We need a frame that joins a small stepper to the far end of its lead screw. Datum: the screw's axis at the motor's face, with x toward the tip.

The motor is 25 mm across, with a 6 mm pilot 1.5 mm long and two M2 threads at ±9 mm sideways. Its shaft is a 4 mm screw with a 2.5 mm journal from x 104.5 to 109.5. A flanged bush, 4 mm outside, carries the journal. A hairpin spring, 8 mm wide and 2.5 mm inside, straddles the frame's tip end; the top of its straight legs is 4.8 mm above the axis. It pushes the screw toward the motor with 6 N.

The frame stands on plastic pads 10 mm below the axis. M2.5 screws come up at x 15 and 90, and 2.75 mm pegs at x 24 and 78. A slide's nut housing travels along the screw and reaches 4 mm below the axis.

The screw is already through its nuts when the frame is fitted. Slide thrust peaks at 9 N. Yearly need: 60,000.

A shallow steel U holds both ends of the screw in one part, so the plastic underneath does not set their alignment. For 60,000 a year it is stamped from 1.5 mm galvanised strip in a progressive die, and the bush's hole is reamed afterwards.

Since the screw already sits in its nuts, the motor flange has a 4.4 mm slot that opens upward. The bracket is lifted over the screw, then slid toward the motor until the bush takes the journal and the 6.1 mm hole takes the pilot.

Thrust and spring together put 15 N on the motor flange, 9.25 mm above the floor's middle. At the 10 mm wide bend that is 15 x 9.25 / (10 x 1.5² / 6) = 37 MPa, low for this steel.

Collars 1 mm high give the M2.5 threads 2.5 mm of length, and still pass 3.5 mm under the nut housing. One peg has a round hole and the other a slot, so their spacing may vary. The tip end stops 4 mm above the axis, under the spring's bend.

The part in CadQuery (millimetres):

```python
"""Drive bracket. Carries the motor at x = 0 and the screw's tip at its far end; the origin is on the screw's axis."""

import cadquery as cq

MOTOR_D = 25
MOTOR_PILOT_D = 6
MOTOR_HOLES = 18
BRACKET_L, BRACKET_W, BRACKET_T, BRACKET_R, BRACKET_DROP, BRACKET_FLANGE_H = 108.5, 10, 1.5, 1.5, 10, 11
BRACKET_SLOT, BRACKET_TIP_H, BRACKET_TIP_R, TIP_BUSH_D, M2_CLEAR = 4.4, 4, 3, 4, 2.2
BRACKET_SCREWS, BRACKET_PEGS, BRACKET_PEG_D, THREAD_COLLAR_H = (15, 90), (24, 78), 3, 1
BRACKET_SCREW_D = 2.5

t, out = BRACKET_T, BRACKET_R + BRACKET_T
floor, knee = -BRACKET_DROP, out - BRACKET_DROP

inside = (
    cq.Workplane("XY", origin=(t, 0, floor + t))
    .box(BRACKET_L - 2 * t, BRACKET_W, out + 1 - t, centered=(False, True, False))
    .edges("|Y and <Z")
    .fillet(BRACKET_R)
)
strip = (
    cq.Workplane("XY", origin=(0, 0, floor))
    .box(BRACKET_L, BRACKET_W, out + 1, centered=(False, True, False))
    .edges("|Y and <Z")
    .fillet(out)
    .cut(inside)
)

flange = (
    cq.Workplane("YZ")
    .slot2D(MOTOR_D, BRACKET_FLANGE_H)
    .extrude(t)
    .moveTo(0, knee / 2)
    .rect(BRACKET_W, -knee)
    .extrude(t)
    .moveTo(0, 0)
    .circle(MOTOR_PILOT_D / 2 + 0.05)
    .cutBlind(t)
    .moveTo(0, MOTOR_D / 2)
    .rect(BRACKET_SLOT, MOTOR_D)
    .cutBlind(t)
    .pushPoints([(-MOTOR_HOLES / 2, 0), (MOTOR_HOLES / 2, 0)])
    .circle(M2_CLEAR / 2)
    .cutBlind(t)
)

tip = (
    cq.Workplane("YZ", origin=(BRACKET_L - t, 0, 0))
    .moveTo(0, (BRACKET_TIP_H + knee) / 2)
    .rect(BRACKET_W, BRACKET_TIP_H - knee)
    .extrude(t)
    .edges("|X and >Z")
    .fillet(BRACKET_TIP_R)
    .moveTo(0, 0)
    .circle(TIP_BUSH_D / 2)
    .cutBlind(t)
)

screws = [(u, 0) for u in BRACKET_SCREWS]
under = cq.Workplane("XY", origin=(0, 0, floor))
collars = (
    cq.Workplane("XY", origin=(0, 0, floor + t))
    .pushPoints(screws)
    .circle((BRACKET_SCREW_D + t) / 2)
    .extrude(THREAD_COLLAR_H)
)
screw_holes = under.pushPoints(screws).circle(BRACKET_SCREW_D / 2).extrude(t + THREAD_COLLAR_H)  # M2.5
peg_hole = under.pushPoints([(BRACKET_PEGS[0], 0)]).circle(BRACKET_PEG_D / 2).extrude(t)
peg_slot = under.pushPoints([(BRACKET_PEGS[1], 0)]).slot2D(1 + BRACKET_PEG_D, BRACKET_PEG_D).extrude(t)

result = (
    strip.union(flange)
    .union(tip)
    .union(collars)
    .cut(screw_holes)
    .cut(peg_hole)
    .cut(peg_slot)
)
```
